- Joins a steel shaft to the top of a soft finger tube and turns the tube.
- Datum: the tube's upper end face.
- Tube: 25.6 mm outside, 22.6 mm inside, plain for its first 21 mm; below that it flexes and must stay free. A countersunk M3 × 6 screw comes in through its wall 15 mm down.
- Shaft: 6 mm, from above to 6 mm below the datum, with an M3 thread right across it 3.75 mm above the datum.
- The gearbox is 8 mm above the datum and must not be rubbed.
- The next tube's axis is 30 mm away. A servo's fixed flange, 4 to 8 mm above the datum, comes within 14.3 mm of the collar's own axis and must not be rubbed either.
- Torque up to 0.52 N m, either way. The tube is a wearing part and is changed often.
- Eight a year; dry room.

The collar fills the step between a 6 mm shaft and a 22.6 mm tube, with modest torque and no heat. PETG printed with its spigot upward does that cheaply; only the shaft's bore is reamed.

The head matches the tube's 25.6 mm and is 7.5 mm high, which leaves 0.5 mm to the gearbox and 1.5 mm to the servo's flange. The spigot is 22.4 mm, a slip fit, and 19 mm long, so it ends 2 mm before the tube starts to flex.

A screw pressing on a round shaft would slip, so an M3 × 20 set screw runs right through the shaft as a pin. Its hole is 20.3 mm deep from the rim and ends 7.5 mm past the axis, so the plastic bears on it on both sides.

The tube's screw is undone often, and a thread in the plastic would wear. A side hole of 4 mm, 5.3 mm deep, takes a melted-in brass insert.

CAD program (build123d, mm):

```python
"""Root collar. The origin lies in the shoulder that the tube meets."""

from build123d import *

CLEAR = {2: 2.4, 2.5: 2.9, 3: 3.4, 4: 4.5, 6: 6.6}  # clearance holes
INSERTS = {3: (4, 4), 4: (5, 6)}  # heat-set inserts: hole and length
(INSERT_D, INSERT_L), INSERT_SINK, INSERT_ROOM = INSERTS[3], 0.3, 1
LEAD_IN = 0.3
BEARINGS = {684: (4, 9, 4, 5.6), 695: (5, 13, 4, 7.6), 686: (6, 13, 5, 8.2)}  # bore, outside, width, inner ring
TUBE_D = 25.6
COLLAR_H = 7.5
CROSS_PIN_L, CROSS_PIN_HOLE, CROSS_PIN_SINK = 20, 3.2, 0.3  # the collar's set screw runs right through its shaft
SPIGOT_D = 22.4
ROOT_SPIGOT_L = 19
ROOT_SCREW = 15
UP = (Align.CENTER, Align.CENTER, Align.MIN)
DOWN = (Align.CENTER, Align.CENTER, Align.MAX)


def radial(angle, r, z):
    """A place at radius r whose own z points outward."""
    return Rot(0, 0, angle) * Pos(r, 0, z) * Rot(0, 90, 0)


def rim_edges(part, level):
    """The round edges at the lowest (0) or highest (-1) level."""
    return part.edges().filter_by(GeomType.CIRCLE).group_by(Axis.Z)[level]


def round_edges(part, d, z):
    """The whole circles of diameter d at height z."""
    return [e for e in part.edges().filter_by(GeomType.CIRCLE) if e.is_closed and abs(2 * e.radius - d) + abs(e.arc_center.Z - z) < 0.001]


with BuildPart() as collar:
    Cylinder(TUBE_D / 2, COLLAR_H, align=UP)
    Cylinder(SPIGOT_D / 2, ROOT_SPIGOT_L, align=DOWN)
    chamfer(rim_edges(collar, 0), 1)
    chamfer(rim_edges(collar, -1), 0.4)
    Hole(BEARINGS[686][0] / 2)
    chamfer(round_edges(collar, BEARINGS[686][0], COLLAR_H), LEAD_IN)
    with Locations(radial(180, TUBE_D / 2, COLLAR_H / 2)):
        Hole(CROSS_PIN_HOLE / 2, CROSS_PIN_SINK + CROSS_PIN_L)
    with Locations(radial(180, SPIGOT_D / 2, -ROOT_SCREW)):
        CounterBoreHole(CLEAR[3] / 2, INSERT_D / 2, INSERT_SINK + INSERT_L + INSERT_ROOM, SPIGOT_D / 2)

result = collar.part
```
